Under the drive-end bearing of a hammer mill, two upright ribs pass the load down to the base. We need 40 a year.

Take the end wall's outer face and the base's underside as datums. A rib stands with its middle plane 65 mm to each side of the shaft. It meets the wall, the motor deck at 440 mm height and the underside of the bearing's shelf at 747 mm. The wall is 20 mm S355 plate.

The bearing's foot covers 80 to 200 mm from the wall and 205 mm to each side of the shaft. Its M24 nuts sit under the shelf, 175 mm from the shaft, and need a spanner. A coupling guard begins 272 mm from the wall.

The bearing brings 6.6 kN of rotor weight. If a hammer breaks off, 13.7 kN more rotates at 1,785 rpm. Separate braces take the sideways part.

The rib is a column, welded on three edges, and what it owes the bearing is stiffness. A plain rectangle of 210 x 307 x 20 mm does the job. It is laser-cut from the same 20 mm S355 plate as the wall, so no other sheet is needed.

The height fills the gap between deck and shelf. The depth comes from the bearing's foot, which ends 200 mm from the wall; at 210 mm the rib runs under its full depth and still leaves 62 mm to the guard.

At worst the bearing presses down with 6.6 + 13.7 = 20.3 kN. Even if one rib took it all, the stress would be 20,300 / (210 x 20) = 4.8 MPa. The free height is only 15 times the thickness, so buckling is no concern.

The rib's outer face lies 75 mm from the shaft. That leaves 82 mm to the flats of the M24 nuts, which is room for the spanner.

The model, in FreeCAD:

```python
"""Drive rib. The origin is the middle of its top face, 105 mm from the wall and 747 mm above the base's underside; x runs along the shaft, z up."""

import FreeCAD as App
import Part
from FreeCAD import Vector

DECK_Z = 440
MOTOR_H = 368
RISER = 127
SHIM = (100, 120, 2)
SHAFT_Z = DECK_Z + RISER + SHIM[2] + MOTOR_H
SHELF_T = 38
RIB_T = 20
RIB_W = 210
BEARING_H = 150
BEARING_SHIM = 2
SHELF_Z = SHAFT_Z - BEARING_H - BEARING_SHIM
foot_z = DECK_Z
rib_h = SHELF_Z - SHELF_T - foot_z

rib = Part.makeBox(RIB_W, RIB_T, rib_h, Vector(-RIB_W / 2, -RIB_T / 2, -rib_h))

result = rib
Part.show(result)
```
